- Beam of a microscope stage: a slide holder travels 60 mm along its front, driven by a screw inside it.
- Datum: left end, front face, underside. The underside runs 0.2 mm above a fixed plate.
- Carriage: lies on top, 10 mm up, with a squaring shoulder 0.5 mm deep, 11.2 mm back. M2.5 screws at 5.2 and 14.2 mm, 9.2 mm back.
- Screw: axis 5 mm back, 5 mm up; 4.4 mm teeth from 4.8 to 69.2 mm. Pressed-in bearings: 4.825 mm diameter to 4 mm, 4.625 mm from 69.7 to 71.7 mm. The mesh is not adjustable.
- Holder's tongue: 60° dovetail, 4.4 mm at the mouth, 1.9 mm deep, centred 5.6 mm up. Below it, a 0.8 mm gib on six M1.6 screws, dimpled for them every 13 mm from 3.5 mm, 1.3 mm back.
- Follower: 4.5 x 3.4 mm, reaching 3.4 mm back; stopped at 5 and 69.5 mm with 157 N.
- Vernier: M1.6 screws at 46 and 61 mm, 3.4 mm back.
- At the rear stop, thumbscrews stand 11.4 mm back.
- Keep it light; 1,500 a year.

One beam has to hold a screw, a slideway and both end stops in a section of about 11 x 10 mm. Milled 6061 does this at about 14 g (5.1 cm³ x 2.7); brass would weigh about 43 g. It is black anodised, with the bearing seats masked.

The dovetail way runs out at both ends, so the cutter passes straight through. It is 1 mm wider than the tongue, which gives the gib its room, and the gib screws enter from below.

Behind the way, a channel 3.8 mm high opens into the screw's bore. It is closed at both ends, and its 64.5 mm less the 4.5 mm follower gives the 60 mm travel.

The bearing seats are 4.8 and 4.6 mm, reamed from opposite ends. They are H6, with a position tolerance of 0.04 mm from the guide faces, because nothing else sets the mesh. Between them the bore clears the teeth by at least 0.1 mm all round.

The two M2.5 threads lie behind the bore and miss it by 0.6 mm.

The model, in OpenSCAD:

```openscad
// X arm.

$fn = 96;
eps = 0.01;

CORNER_R = 1.1;  // milled corners
M1_6 = 1.6;
M2_5 = 2.5;
PITCH = [[M1_6, 0.35], [M2_5, 0.45]];
// depths of blind threads, and pitches drilled beyond them
SMALL_TAP = 2.5;
JOIN_TAP = 4.5;
TAP_ROOM = 1.6;
STAGE = 5.5;
DECK = STAGE + 10.2;
FLANK = 60;
SLOPE = 1 / tan(FLANK);
GIB_ROOM = 1;
GUIDE_X = -32.3;
CARRIAGE_Y = 1.6;
JOIN_HOLES = [for (x = [-4.5, 4.5]) [x, 7.6]];
BUSH_D = 4.6;
BORE_D = 4.7;
SEAT_D = 4.8;
SPIGOT_L = 4;
THRUST_L = 0.8;
TEETH_AT = SPIGOT_L + THRUST_L;  // from the housing's face
ARM_X = -42;
ARM_L = 72;
ARM_W = 11.2;
ARM_H = 10;
ARM_Z = DECK - ARM_H / 2;
SCREW_Y = 5;
WAY_Z = DECK - 4.4;
ARM_REBATE = [2.2, 3];
ARM_MOUTH_L = 24;
X_MOUTH = 4.4;
X_WAY = 2;
X_GIB_DEPTH = 1.3;
X_GIB_SCREWS = [for (i = [0:5]) 3.5 + 13 * i];
X_RANGE = [-19, 41];  // readings 0 to 60, all of the slide but its label
CHANNEL_W = 3.8;
CHANNEL_DEPTH = 3.8;
SLIDER_X = -5;
NUT_ENDS = [-13, 4.8];
NUT_TEETH_L = 4.5;
READ_GAP = 0.3;
X_VERNIER_X = 11.5;
X_VERNIER_HOLES = [for (x = [-7.5, 7.5]) [x, -3.1]];

// A rectangle between four limits.
module span(x0, x1, y0, y1, radius = 0) {
    offset(r = radius) offset(delta = -radius)
        translate([x0, y0]) square([x1 - x0, y1 - y0]);
}

// Half the width of a dovetail at this depth.
function flank(mouth, depth) = mouth / 2 + depth * SLOPE;

// Corners of a dovetail way that widens from v = 0, with room for the gib on its -u side.
function way(mouth, depth) = [
    [mouth / 2, -eps],
    [mouth / 2, 0],
    [flank(mouth, depth), depth],
    [-flank(mouth, depth) - GIB_ROOM, depth],
    [-mouth / 2 - GIB_ROOM, 0],
    [-mouth / 2 - GIB_ROOM, -eps]
];

// A blind hole below z = 0.
module hole(d, depth) {
    translate([0, 0, -depth]) cylinder(d = d, h = depth + eps);
}

// A blind tapped hole below z = 0, with its tap drill.
module tapped(d, depth) {
    pitch = lookup(d, PITCH);
    hole(d, depth);
    hole(d - pitch, depth + TAP_ROOM * pitch);
}

ARM_GIB_HOLES = [for (x = X_GIB_SCREWS) [x, X_GIB_DEPTH, -ARM_H / 2]];
ARM_JOIN_HOLES = [for (p = JOIN_HOLES) [GUIDE_X + p[0] - ARM_X, CARRIAGE_Y + p[1], ARM_H / 2]];
ARM_VERNIER_HOLES = [for (p = X_VERNIER_HOLES) [X_VERNIER_X - ARM_X + p[0], READ_GAP - p[1], ARM_H / 2]];

// Corners (y, z) about the height of the lead screw.
function arm_section() =
    let (w = ARM_REBATE[0], h = ARM_REBATE[1], top = ARM_H / 2)
    [[0, -top], [ARM_W - w, -top], [ARM_W - w, h - top], [ARM_W, h - top], [ARM_W, top], [0, top]];

// The half nut reaches the screw through it, and stops at its ends.
module nut_channel() {
    translate([SLIDER_X + NUT_ENDS[0] - ARM_X, CHANNEL_DEPTH, WAY_Z - ARM_Z])
        rotate([90, 0, 0])
            linear_extrude(CHANNEL_DEPTH + eps)
                span(X_RANGE[0], NUT_TEETH_L + X_RANGE[1], -CHANNEL_W / 2, CHANNEL_W / 2, CORNER_R);
}

module arm() {
    difference() {
        rotate([90, 0, 90]) linear_extrude(ARM_L) difference() {
            polygon(arm_section());
            polygon([for (p = way(X_MOUTH, X_WAY)) [p[1], WAY_Z - ARM_Z + p[0]]]);
        }
        translate([0, SCREW_Y, 0]) rotate([0, -90, 0]) {
            hole(SEAT_D, TEETH_AT);
            hole(BORE_D, ARM_L - ARM_MOUTH_L);
            hole(BUSH_D, ARM_L + eps);
        }
        nut_channel();
        for (at = ARM_GIB_HOLES)
            translate(at) rotate([180, 0, 0]) tapped(M1_6, SMALL_TAP);
        for (at = ARM_JOIN_HOLES)
            translate(at) tapped(M2_5, JOIN_TAP);
        for (at = ARM_VERNIER_HOLES)
            translate(at) hole(M1_6, ARM_H / 2);
    }
}

arm();
```
